- Holds one rotor shaft and its motor in a quadcopter's pod and keeps their gears in mesh.
- Datum: the rotor axis and the lower bearing's lower face, z = 0; outboard is 0°.
- Bearings: two, 3 × 7 × 3 mm; the shaft's shoulders suit outer faces 37 mm apart.
- Motor: parallel axis, 14.4 mm inboard. Can 20 mm round, 15 mm over its flats, 27 mm long, standing at z = 1.5; 6 mm boss below; two M2 threads 12 mm apart, across the arm.
- Pod: three bosses for 2 mm screws at z = 14, 16.5 mm from the axis at 0° and ±118°.
- Roof: a 9.65 mm socket round the axis, from z = 34.5.
- Loads: 2.6 N of lift, 42 mN m of rotor torque, and crashes.
- The can reaches about 80 °C and needs air.
- 200,000 a year.

Gear centres must hold at 14.4 mm beside an 80 °C motor, so both axes belong in one stiff piece. Glass-filled nylon keeps its stiffness at that heat better than ABS, and at 200,000 a year it is moulded.

A tube, 9.2 mm across at the top, carries the bearings at its two ends. Their seats are 0.04 mm tight, and each ends in a step: the lower one takes the lift, the upper one the push of a landing. Two pins in line mould the seats, which keeps them true to each other. The tube's top sits in the roof's socket with 0.2 mm all round, so the roof backs it up in a crash.

The motor stands on a 1.5 mm plate. The 1.2 mm cheeks beside it join the tube up to the ears, then fall away inboard, leaving most of the can in the air. Three ears, 1.5 mm thick, reach the bosses; a gusset braces the outboard one.

The part in CadQuery (millimetres):

```python
"""Drive frame, built from the brief's datum. SEAM, DECK, FRAME_Z and TUBE_TOP are heights in the quadcopter; take off FRAME_Z for the brief's z."""

import math
import cadquery as cq

SEAM = 139  # where the pod's lower part and its roof meet
DRAFT = 0.6  # the tube and its bore
RIB = 1.1
LIP = 1
DECK = SEAM + LIP  # top of the pod's bosses, where the ears rest
CLEAR = 2.3
BOSS = 4.6
MODULE = 0.4
PINION_TEETH = 11
GEAR_TEETH = 61
CENTRES = MODULE * (PINION_TEETH + GEAR_TEETH) / 2
MOTOR_D = 20
MOTOR_FLATS = 15
MOTOR_BOSS = 6
MOTOR_SCREWS = 12
FRAME_Z, FRAME_PLATE, FRAME_WALL, MOTOR_GAP = 126, 1.5, 1.2, 0.45
FRAME_DRAFT, FRAME_CHEEKS = 1, (10, 15, 4)  # the cheeks, from the rotor axis: where they start to fall and where they end; their height there
FRAME_EAR_R, FRAME_EARS, TUBE_D, TUBE_BORE, TUBE_TOP = 16.5, (0, 118, -118), 9.2, 5.6, 163
BEARING_D = 7
BEARING_W = 3
BEARING_PRESS = 0.04


def slope(degrees):
    return math.tan(math.radians(degrees))


def polar(radius, degrees):
    return radius * math.cos(math.radians(degrees)), radius * math.sin(math.radians(degrees))


def post(d, tip, root, angle=DRAFT):
    """A boss or core pin along z, of diameter d at its tip."""
    height = abs(tip - root)
    return cq.Solid.makeCone(d / 2 + height * slope(angle), d / 2, height, cq.Vector(0, 0, root), cq.Vector(0, 0, tip - root))


def seat(mouth, floor, d, lead=0.25):
    """A straight bore that fits, with a lead-in."""
    way = math.copysign(1, floor - mouth)
    return (
        cq.Workplane("XZ")
        .polyline([(0, mouth), (d / 2 + lead, mouth), (d / 2, mouth + way * lead), (d / 2, floor), (0, floor)])
        .close()
        .revolve(360, (0, 0, 0), (0, 1, 0))
    )


def can_section(grow=0.0):
    """The motor's can: round, with two flats."""
    return cq.Sketch().circle(MOTOR_D / 2 + grow).rect(MOTOR_FLATS + 2 * grow, 2 * MOTOR_D, mode="i")


def holder_section(grow=0.0):
    """The room round the motor, which runs up to the bearing tube: air passes between the can's flat and the tube."""
    return (
        cq.Sketch()
        .push([(-CENTRES, 0)])
        .circle(MOTOR_D / 2 + MOTOR_GAP + grow)
        .reset()
        .push([(grow - TUBE_D / 2 - 0.4 - MOTOR_D, 0)])
        .rect(2 * MOTOR_D, 2 * MOTOR_D, mode="i")
        .reset()
    )


def holder(grow=0.0):
    """The holder's outside, cut off behind the cheeks."""
    return (
        holder_section(FRAME_WALL + grow)
        .push([(-FRAME_CHEEKS[1] - 0.5 - grow + MOTOR_D / 2, 0)])
        .rect(MOTOR_D, 2 * MOTOR_D, mode="i")
        .reset()
    )


def drafted(section, mouth, floor):
    """A section that narrows by the frame's draft from mouth down to floor."""
    return (
        cq.Workplane("XY")
        .placeSketch(
            section().moved(cq.Location(cq.Vector(0, 0, mouth))),
            section(-(mouth - floor) * slope(FRAME_DRAFT)).moved(cq.Location(cq.Vector(0, 0, floor))),
        )
        .loft(ruled=True)
    )


def motor_pocket():
    """The motor's room, and the fall of the holder's cheeks, which leaves most of the can in the open."""
    top, deck = DECK + FRAME_PLATE + 0.5 - FRAME_Z, DECK - FRAME_Z
    start, end, low = FRAME_CHEEKS
    fall = (
        cq.Workplane("XZ")
        .polyline([(-start, top), (-3 * CENTRES, top), (-3 * CENTRES, low), (-end, low), (-start, deck)])
        .close()
        .extrude(2 * MOTOR_D, both=True)
    )
    return drafted(holder_section, top, FRAME_PLATE).union(fall)


deck, top = DECK - FRAME_Z, TUBE_TOP - FRAME_Z
waist = TUBE_D + 2 * (top - deck) * slope(DRAFT)

frame = (
    drafted(holder, deck, 0)  # one with the tube over its whole height, it keeps the gears' centres
    .union(post(waist - 2 * deck * slope(DRAFT), 0, deck))
    .union(post(TUBE_D, top, deck))
    .union(cq.Workplane("XY", origin=(-CENTRES, 0, 0)).placeSketch(can_section(-0.5)).extrude(FRAME_PLATE))
    .union(cq.Workplane("XY", origin=(0, 0, deck)).placeSketch(holder()).extrude(FRAME_PLATE))
)
for a in FRAME_EARS:
    ear = (
        cq.Workplane("XY", origin=(0, 0, deck))
        .pushPoints([polar(FRAME_EAR_R / 2, a)])
        .slot2D(FRAME_EAR_R + BOSS + 0.4, BOSS + 0.4, a)
        .extrude(FRAME_PLATE)
    )
    frame = frame.union(ear)

rib = (
    cq.Workplane("XZ")
    .polyline([(TUBE_D / 2 - 0.5, deck + 1), (FRAME_EAR_R - 3, deck + 1), (TUBE_D / 2 - 0.5, deck + 4.5)])
    .close()
    .extrude(RIB / 2, both=True)
)
frame = frame.union(rib).cut(motor_pocket())

motor_holes = (
    cq.Workplane("XY", origin=(-CENTRES, 0, 0))
    .circle(MOTOR_BOSS / 2 + 0.05)
    .pushPoints([(0, -MOTOR_SCREWS / 2), (0, MOTOR_SCREWS / 2)])
    .circle(CLEAR / 2)
    .extrude(FRAME_PLATE)
)
frame = frame.cut(motor_holes)

for end, way in ((0, 1), (top, -1)):
    frame = frame.cut(seat(end, end + way * BEARING_W, BEARING_D - BEARING_PRESS))
    frame = frame.cut(post(TUBE_BORE - 0.2, deck, end))

ear_holes = (
    cq.Workplane("XY", origin=(0, 0, deck))
    .pushPoints([polar(FRAME_EAR_R, a) for a in FRAME_EARS])
    .circle(CLEAR / 2)
    .extrude(FRAME_PLATE)
)
result = frame.cut(ear_holes)
```
